Design the moving half of a small roller slide, 900 a year. Datum: centre of the fixed base's underside; x is travel, z up; mm. It moves +6.35 and −6.75 and carries 22 N.
- Its rails, 30×3.9×4: backs y ±4.85, tops z 8.35, M2 screws from above at x −10, 0, 10, y ±6.65.
- Base: floor z 4.15, walls z 8.25, rails z 8.35, edges y ±16.5.
- End x 16.5: an actuator with a 6.35 barrel at z 7.4 presses a bonded pad, 6.3 diameter, 1.5 thick.
- Fixed post, 6.35 wide, round top to z 11.1, x −16.5 to −10.15; the −6.75 stop, 100 N.
- Spring: 4.5 diameter, z 7.9, starts x −14.15, never under 18 long.
- Either edge: foil, #2-56 screws at x ±4.05, z 10.5, held 0.1 off the base.
- Top z 12.7: M2.5 at (±7,±14); #6-32 at (±5.1,±6.35), (0,±12.7); 2 m6 dowels at (±14,±14).

Rails, pad and spring all act on a centre rib, so I make rib and top plate as one piece. It is milled from 6061-T6 bar with outline and rail seats in one set-up, then black anodised with the seats masked.

The rib is 9.7 wide and ends 0.2 above the base's floor. The plate's underside at z 8.55 clears the base's rails by 0.2, and its own rail seats stand 0.2 lower.

A round-topped tunnel 7 wide takes the post and ends at x −3.4, where the post stops it after 6.75 mm. Beyond it a 4.8 bore guides the spring to x 11.5. That leaves the spring 18.9 mm at the stop and 1.7 mm of metal behind the pad's recess. The recess is 6.4 in diameter, for a glue gap, at the end of a 6.6 wide arch that lets the actuator in.

The plate is 32.5 wide. Lands 13 long reach y ±16.6 and hold the foil off the base.

The model, in CadQuery:

```python
"""Carriage."""

import cadquery as cq


class Thread:
    def __init__(self, name, d, pitch, drill, clear, sink):
        self.name, self.d, self.pitch = name, d, pitch
        self.drill, self.clear, self.sink = drill, clear, sink


M2 = Thread("M2", 2, 0.4, 1.6, 2.4, 2.2)
M2_5 = Thread("M2.5", 2.5, 0.45, 2.05, 2.7, 3.1)
UNC2 = Thread("2-56 UNC", 2.18, 0.454, 1.8, 2.4, 2.6)
UNC6 = Thread("6-32 UNC", 3.51, 0.794, 2.75, 3.8, 4.7)


def grid(xs, ys):
    return [(x, y) for x in xs for y in ys]


def both(v):
    return (-v, v)


SIZE, HEIGHT, STROKE = 33, 12.7, 12.7
HALF, REACH = SIZE / 2, STROKE / 2
OVERRUN = 0.4  # an actuator ends its stroke short of the stop
RAIL_W = 3.9
RAIL_H = 4
PAIR_W = 8.5
TRACK_Y, TRACK_Z = 9.1, HEIGHT / 2
RAIL_BACK = PAIR_W / 2
RAIL_HOLE_Y = RAIL_BACK - 1.8
RAIL_HOLE_X = (-10, 0, 10)
LEDGE_Z, SEAT_Z = TRACK_Z - RAIL_H / 2, TRACK_Z + RAIL_H / 2
RIB_Y = TRACK_Y - RAIL_BACK
RELIEF = 0.2  # each plate clears the other plate's rails
CBORE_D, VENT_D = 4.4, 1.7
CBORE_DEPTH, VENT_DEPTH = 3.2, 2.6
CORNER, STACK_Y, PITCH = 14, 7, 6.35
FOIL_X, VENT_Y = 4.05, 10.6
VENTS = grid(both(FOIL_X), both(VENT_Y))  # over the ends of the edge threads
EDGE_TAP = (4.6, 5.9)
DOWEL_HOLES = grid(both(CORNER), both(CORNER))
DOWEL_SLIP = 2.02
DOWEL_DEPTH, DOWEL_PILOT, DOWEL_SINK = 2.7, (1.8, 3.3), 2.2  # pilot: drill and its depth
LEAD_IN = 0.2  # at the mouth of the spring's bore
FOIL_SCREW_IN = 2.2
CARRIAGE_W, RIB_Z, WING_Z = 32.5, LEDGE_Z, SEAT_Z + RELIEF
LAND_L, FOIL_GAP = 13, 0.1  # lands hold the unlocked foil clear of the base's edge
LAND_Y = HALF + FOIL_GAP
ARCH_W, ARCH_Z, ARCH_DEPTH = 6.6, 7.9, 2.3
TUNNEL_W = 7
CARRIAGE_TAP_X = 5.1
CARRIAGE_TAPS = grid(both(CARRIAGE_TAP_X), both(PITCH)) + grid([0], both(2 * PITCH))
CARRIAGE_STACK_TAPS = grid(both(STACK_Y), both(CORNER))
CARRIAGE_CBORES = grid(RAIL_HOLE_X, both(TRACK_Y - RAIL_HOLE_Y))
FOIL_HOLES = grid(both(FOIL_X), [HEIGHT - FOIL_SCREW_IN])
PAD_SEAT_D, PAD_X = 6.4, HALF - ARCH_DEPTH - 1
POST_L = 6.35
POST_X = POST_L - HALF
TUNNEL_X = POST_X + REACH + OVERRUN  # the tunnel's end stops on the post
SPRING_BORE = 4.8
SPRING_TO = 11.5


def arch(x, width, centre_z, length):
    """A round-topped bar along the travel, from z = 0 up."""
    return (
        cq.Workplane("YZ", origin=(x, 0, 0))
        .moveTo(-width / 2, 0)
        .lineTo(width / 2, 0)
        .lineTo(width / 2, centre_z)
        .threePointArc((0, centre_z + width / 2), (-width / 2, centre_z))
        .close()
        .extrude(length)
    )


wings = cq.Workplane("XY", origin=(0, 0, WING_Z))
carriage = wings.rect(SIZE, CARRIAGE_W).extrude(HEIGHT - WING_Z)
carriage = carriage.union(wings.rect(LAND_L, 2 * LAND_Y).extrude(HEIGHT - WING_Z))

# Seats and centre rib for the inner rails
carriage = carriage.union(wings.rect(SIZE, 2 * (RIB_Y + RAIL_W)).extrude(-RELIEF))
carriage = carriage.union(wings.rect(SIZE, 2 * RIB_Y).extrude(RIB_Z - WING_Z))

# Arch for the actuator's tip, and the pad's seat
carriage = (
    carriage.cut(arch(HALF, ARCH_W, ARCH_Z, -ARCH_DEPTH))
    .copyWorkplane(cq.Workplane("YZ", origin=(HALF, 0, ARCH_Z)))
    .pushPoints([(0, 0)])
    .hole(PAD_SEAT_D, HALF - PAD_X)
)

# Tunnel for the post and bore for the spring
carriage = (
    carriage.cut(arch(-HALF, TUNNEL_W, ARCH_Z, HALF + TUNNEL_X))
    .copyWorkplane(cq.Workplane("ZY", origin=(TUNNEL_X, 0, ARCH_Z)))
    .pushPoints([(0, 0)])
    .cskHole(SPRING_BORE, SPRING_BORE + 2 * LEAD_IN, 90, SPRING_TO - TUNNEL_X)
)

# Top face
carriage = (
    carriage.copyWorkplane(cq.Workplane("XY", origin=(0, 0, HEIGHT)))
    .pushPoints(CARRIAGE_CBORES)
    .cboreHole(M2.clear, CBORE_D, CBORE_DEPTH)
    .pushPoints(VENTS)
    .hole(VENT_D, VENT_DEPTH)
    .pushPoints(DOWEL_HOLES)
    .cskHole(DOWEL_SLIP, DOWEL_SINK, 90, DOWEL_DEPTH)
    .pushPoints(DOWEL_HOLES)
    .hole(*DOWEL_PILOT)
    .pushPoints(CARRIAGE_TAPS)
    .cskHole(UNC6.d, UNC6.sink, 90)
    .pushPoints(CARRIAGE_STACK_TAPS)
    .cskHole(M2_5.d, M2_5.sink, 90)
)

tap_depth, drill_depth = EDGE_TAP
for way in both(1):
    side = cq.Plane(origin=(0, way * LAND_Y, 0), xDir=(-way, 0, 0), normal=(0, way, 0))
    carriage = (
        carriage.copyWorkplane(cq.Workplane(side))
        .pushPoints(FOIL_HOLES)
        .cskHole(UNC2.d, UNC2.sink, 90, tap_depth)
        .pushPoints(FOIL_HOLES)
        .hole(UNC2.drill, drill_depth)
    )

result = carriage
```
